- Closes the gear case of a cleaning robot's left wheel and forms the outer pivot of that swinging case.
- Datum: pivot axis; x toward the wheel axle, y up, z outward.
- Case rim at z = 13.2: two round ends of radius 14.9 (x = 0) and 18.2 (x = 50.7) with their tangents. A lip 1 thick and 0.9 high stands on it, 1.2 inside the outline.
- Screw posts for 2.2 screws at (10, 17.4), (36, 18.6) and (23, -17.4).
- Gear pins, 2 across: at x = 15, ending at z = 14.2; at x = 31.8, ending at z = 15.8.
- The gear at x = 15, standing 0.2 off its boss in the case, ends at z = 9.4, the one at x = 31.8 at 14.0, the one on the axle at 13.8.
- Outer bearing: bore 8.3 in a drafted wall that starts at z = 17.65 to 17.7 beside the bore and is about 2 thick.
- Load on this pivot about 10 N, swinging through 24 degrees.
- Grease inside; dust and hair outside.
- Yearly need: 100,000.

The cover steadies the outer ends of the gear pins, so it needs the stiffness of PA6-GF30; injection moulding gives pin seats and pivot in one shot.

The plate is 1.8 thick over the gears. Its rim drops 1 mm lower, round the case's lip with 0.1 of play, so hair has to turn a corner to get in. The stub is 7.96 across and 2.7 long, on a collar 11 across that ends about 0.35 short of the bearing wall and limits side play. A bore of 4.8 from inside reaches 1 mm into the stub and leaves 1.7 at its end, so it sinks little.

At x = 15 an inner boss reaches down to z = 9.6. It holds the pin close to the gear and stands 0.2 off it; with the 0.2 at the gear's other end, that makes 0.4 of end play. The other pin ends inside the plate's thickness, so its seat gets a small boss on the outside. Three countersunk screws keep the outer face nearly flat.

The part in CadQuery (millimetres):

```python
"""Left arm cover."""

import math
import cadquery as cq

THIN = 2.2
DRAFT = 0.6
SMALL_CLEAR = 2.4
SMALL_SUNK_HEAD = 4.2
PINION_TEETH = 12
WHEEL_STAGES = [(0.5, 48), (0.6, 44), (0.7, 42)]  # module, teeth of the wheel: 51.3 to 1
WHEEL_SHAFTS = [(sum(m * (PINION_TEETH + z) / 2 for m, z in WHEEL_STAGES[:k]), 0) for k in range(4)]
ARM = WHEEL_SHAFTS[3][0]
ARM_Y = 106.5
ARM_ENDS = (14.9, 18.2)
ARM_SPLIT = 13.2
ARM_ROOF = 14.2
ARM_OUT = 16
ARM_EARS = [(10, 17.4), (36, 18.6), (23, -17.4)]
COVER_EAR_D = 7.4
WHEEL_LAYERS, GEAR_PLAY = [(2.2, 5.2), (5.7, 9.2), (9.6, 13.8)], 0.2
PIN_D = 2
WHEEL_PIN = 16
WHEEL_PIN_Z = (-1.8, -0.2)
STUB_D = 8
WELL_Y = (83.5, 124)


def polar(r, angle, at=(0, 0)):
    return (at[0] + r * math.cos(math.radians(angle)), at[1] + r * math.sin(math.radians(angle)))


def lean(height, draft=DRAFT):
    return abs(height) * math.tan(math.radians(draft))


def revolved(profile, at=(0, 0)):
    """A closed profile of (radius, z) turned about an upright axis."""
    return cq.Workplane("XZ").polyline(profile).close().revolve(360, (0, 0), (0, 1)).translate((*at, 0))


def taper(d0, z0, d1, z1, at=(0, 0)):
    return revolved([(0, z0), (d0 / 2, z0), (d1 / 2, z1), (0, z1)], at)


def post(at, d, root, top):
    """Drafted post, d across at its free end."""
    return taper(d + 2 * lean(top - root), root, d, top, at)


def seat(at, d, mouth, bottom, lead=0.3):
    """Straight hole with a lead-in."""
    way = math.copysign(lead, bottom - mouth)
    return revolved([(0, mouth), (d / 2 + lead, mouth), (d / 2, mouth + way), (d / 2, bottom), (0, bottom)], at)


def arm_outline(grow):
    """Two round ends and their tangents."""
    r0, r1 = (r + grow for r in ARM_ENDS)
    angle = 90 + math.degrees(math.asin((r1 - r0) / ARM))
    a, b = polar(r0, angle), polar(r1, angle, (ARM, 0))
    return (
        cq.Workplane("XY", origin=(0, 0, ARM_SPLIT))
        .moveTo(*a)
        .threePointArc((-r0, 0), (a[0], -a[1]))
        .lineTo(b[0], -b[1])
        .threePointArc((ARM + r1, 0), b)
        .close()
    )


first, second, _ = WHEEL_SHAFTS[1:]
collar = WELL_Y[1] - ARM_Y - GEAR_PLAY

cover = arm_outline(0).extrude(ARM_OUT - ARM_SPLIT)
for x, y in ARM_EARS:
    cover = cover.union(
        cq.Workplane("XY", origin=(0, 0, ARM_SPLIT))
        .center(x, y * 0.8)
        .slot2D(abs(y) * 0.4 + COVER_EAR_D, COVER_EAR_D, 90)
        .extrude(ARM_OUT - ARM_SPLIT)
    )

result = (
    cover.cut(arm_outline(1.1 - THIN).extrude(ARM_ROOF - ARM_SPLIT))
    .union(post((0, 0), STUB_D + 3, ARM_OUT - 1, collar))
    .union(post((0, 0), STUB_D - 0.04, ARM_OUT, collar + THIN + 0.5))
    .cut(taper(STUB_D - 3.2, ARM_ROOF, STUB_D - 3.2 - 2 * lean(collar + 1 - ARM_ROOF), collar + 1))
    .union(post(first, 4.8, ARM_ROOF + 0.5, WHEEL_LAYERS[1][1] + 2 * GEAR_PLAY))
    .union(post(second, 4.8, ARM_OUT - 0.5, ARM_OUT + 1.1))
    .cut(seat(first, PIN_D + 0.05, WHEEL_LAYERS[1][1] + 2 * GEAR_PLAY, WHEEL_PIN_Z[0] + WHEEL_PIN + 0.2))
    .cut(seat(second, PIN_D + 0.05, ARM_ROOF, WHEEL_PIN_Z[1] + WHEEL_PIN + 0.2))
    .copyWorkplane(cq.Workplane("XY", origin=(0, 0, ARM_OUT)))
    .pushPoints(ARM_EARS)
    .cskHole(SMALL_CLEAR, SMALL_SUNK_HEAD, 90)
)
```
